Two belts run on the front of a generator's diesel engine, and hands must be kept off them. The guard is split at the engine's middle plane. Design the wrap-round wall of the half on the charging alternator's side; a front plate is welded to it afterwards.

Datum: the crankshaft's axis, y negative toward this side, z up. Depths are from the engine cover's front face.

- **Cover:** side face at y = −175, top at z = 390. M8 threads in the side, 30 mm behind the front face, at z = −60 and 300.
- **Front plate:** 98 mm forward. The fan's wire guard begins at 115 mm.
- **Turning parts:** fan pulley 212 mm across at z = 280; crankshaft damper 300 mm across; alternator pulley 76 mm across at y = −298, z = 120.
- **Alternator bracket:** a plate 45 mm behind the front face, with corners at (−168.5, 265), (−377, 190), (−377, 50) and (−168.5, −25).
- It comes off sideways, then out through a service door, for a belt change.
- Output: 200 a year.

The alternator's pulley reaches y = −336, well outside the engine's cover at −175. The wall therefore follows the cover down from the top, swings out to y = −385 round that pulley, and returns to the cover below it.

One strip of 1.5 mm DC01 does this with six bends. It is cut by laser and folded on the brake, which suits 200 a year without a tool.

The strip is 148 mm wide. It reaches 98 mm forward to the front plate and 50 mm back. There it laps the cover's side, where two 9 mm holes take the bolts, and passes 5 mm over the edge of the alternator's bracket. That plate closes the bulge from behind.

The top lies at z = 396 and clears the fan pulley by 8.5 mm. This is enough because guard and pulley both sit on the engine and move together. The top edge stops 0.5 mm short of the middle plane, so the two halves do not jam. Both bolts are driven from the side, and a hand reaches them through the service door.

The part in build123d (millimetres):

```python
"""Near belt guard, the half on the charging alternator's side.

x runs backward, from the flywheel housing's rear face; the engine cover's front face is at x = -1290. y and z are the brief's.
"""

import math
from build123d import *

CLEAR = {4: 4.5, 5: 5.5, 6: 6.6, 8: 9, 10: 11, 12: 13.5, 16: 17.5}
SKIN, SKIN_BEND = 1.5, 2.5  # sheet and inner bend radius
BELT_X = -1360
BELT_GUARD_X = (-1388, -1240)
BELT_GUARD_HALF = 175
BELT_GUARD_Z = (-170, 396)
BELT_GUARD_CORNER = 30
BELT_GUARD_SLOT, BELT_GUARD_SLOTS = (70, 4), ((0, 16), (1, 30), (BELT_X + 30, 100))  # size; pitch, count and middle
BELT_GUARD_SPLIT = 0.5
BELT_GUARD_BOLTS = [(-1260, z) for z in (-60, 300)]
BELT_GUARD_BAY = [(-BELT_GUARD_HALF - SKIN, 265), (-385, 190), (-385, 50), (-BELT_GUARD_HALF - SKIN, -25)]  # round the charging alternator's belt
PLANES = {"X": Plane.YZ, "Y": Plane.XZ, "Z": Plane.XY}
RIGHT, FAR, UP = Vector(1, 0, 0), Vector(0, 1, 0), Vector(0, 0, 1)
WAYS = {"X": RIGHT, "Y": FAR, "Z": UP}
CUT = Mode.SUBTRACT


def grid(pitch, count=(2, 2), centre=(0, 0)):
    return [(centre[0] + (i - (count[0] - 1) / 2) * pitch[0], centre[1] + (k - (count[1] - 1) / 2) * pitch[1])
            for i in range(count[0]) for k in range(count[1])]


def rounded_path(points, radii, closed):
    """Lines through the points, with an arc of the given radius at each corner."""
    corners = []
    for k, (here, radius) in enumerate(zip(points, radii)):
        if not radius:
            corners.append((here,))
            continue
        back, ahead = (points[k - 1] - here).normalized(), (points[(k + 1) % len(points)] - here).normalized()
        half = math.acos(back.dot(ahead)) / 2
        crown = here + (back + ahead).normalized() * (radius / math.sin(half) - radius)
        corners.append((here + back * radius / math.tan(half), crown, here + ahead * radius / math.tan(half)))
    edges = []
    for corner, following in zip(corners, corners[1:] + [corners[0] if closed else corners[-1]]):
        if len(corner) == 3:
            edges.append(Edge.make_three_point_arc(*corner))
        if (following[0] - corner[-1]).length > 1e-6:
            edges.append(Edge.make_line(corner[-1], following[0]))
    return Wire(edges)


def outline(points):
    """A sketch with corners (u, v) or (u, v, radius)."""
    return Face(rounded_path([Vector(*p[:2]) for p in points], [p[2] if len(p) > 2 else 0 for p in points], True))


def rect(w, h, radius=0):
    return outline([(u * w / 2, v * h / 2, radius) for u, v in ((-1, -1), (1, -1), (1, 1), (-1, 1))])


def disc(d, bore=0):
    return Face(Wire.make_circle(d / 2), [Wire.make_circle(bore / 2)] if bore else [])


def pattern(sketch, places):
    return [Pos(*place) * sketch for place in places]


def pad(axis, sketches, start, end, mode=Mode.ADD):
    """Extrudes one sketch or several along an axis, from start to end."""
    place = Pos(WAYS[axis] * start) * PLANES[axis].location
    faces = [place * sketch for sketch in (sketches if isinstance(sketches, list) else [sketches])]
    extrude(faces, amount=abs(end - start), dir=WAYS[axis] * math.copysign(1, end - start), mode=mode)


def pocket(axis, sketches, start, end):
    pad(axis, sketches, start, end, CUT)


def drill(axis, places, d, start, end):
    pocket(axis, pattern(disc(d), places), start, end)


def folded_section(line, t, radius):
    """The section of a folded sheet: its metal lies left of the line, and each corner is a bend."""
    points = [Vector(*p) for p in line]
    ways = [(b - a).normalized() for a, b in zip(points, points[1:])]
    face, back = [], []
    for point, before, after in zip(points, [ways[0], *ways], [*ways, ways[-1]]):
        behind = point + UP.cross(before + after) * t / (1 + before.dot(after))
        bend = before.cross(after).Z
        radii = (0, 0) if abs(bend) < 1e-9 else (radius + t, radius) if bend > 0 else (radius, radius + t)
        face.append((point.X, point.Y, radii[0]))
        back.append((behind.X, behind.Y, radii[1]))
    return outline(face + back[::-1])


def fold(axis, line, start, end, t=SKIN, radius=None):
    """Sheet folded about an axis. Two folds that share a face make a tray with open corners."""
    pad(axis, folded_section(line, t, radius or (SKIN_BEND if t == SKIN else t)), start, end)


def belt_guard_edge(side, low, high=BELT_GUARD_Z[1]):
    """One half's edge; the far one runs up to the split, the near one down from it."""
    half = BELT_GUARD_HALF + SKIN
    foot, *hood = [(side * y, z) for y, z in ((half, low), (half, high - BELT_GUARD_CORNER), (half - BELT_GUARD_CORNER, high), (BELT_GUARD_SPLIT, high))]
    return [foot, *hood] if side > 0 else [*hood[::-1], *BELT_GUARD_BAY, foot]


side = -1

wall = side * (BELT_GUARD_HALF + SKIN)
with BuildPart() as guard:
    fold("X", belt_guard_edge(side, BELT_GUARD_Z[0]), *BELT_GUARD_X)
    drill("Y", BELT_GUARD_BOLTS, CLEAR[8], 0, wall)
    if side > 0:
        pocket("Y", pattern(rect(*BELT_GUARD_SLOT), grid(*BELT_GUARD_SLOTS)), 0, wall)

result = guard.part
```
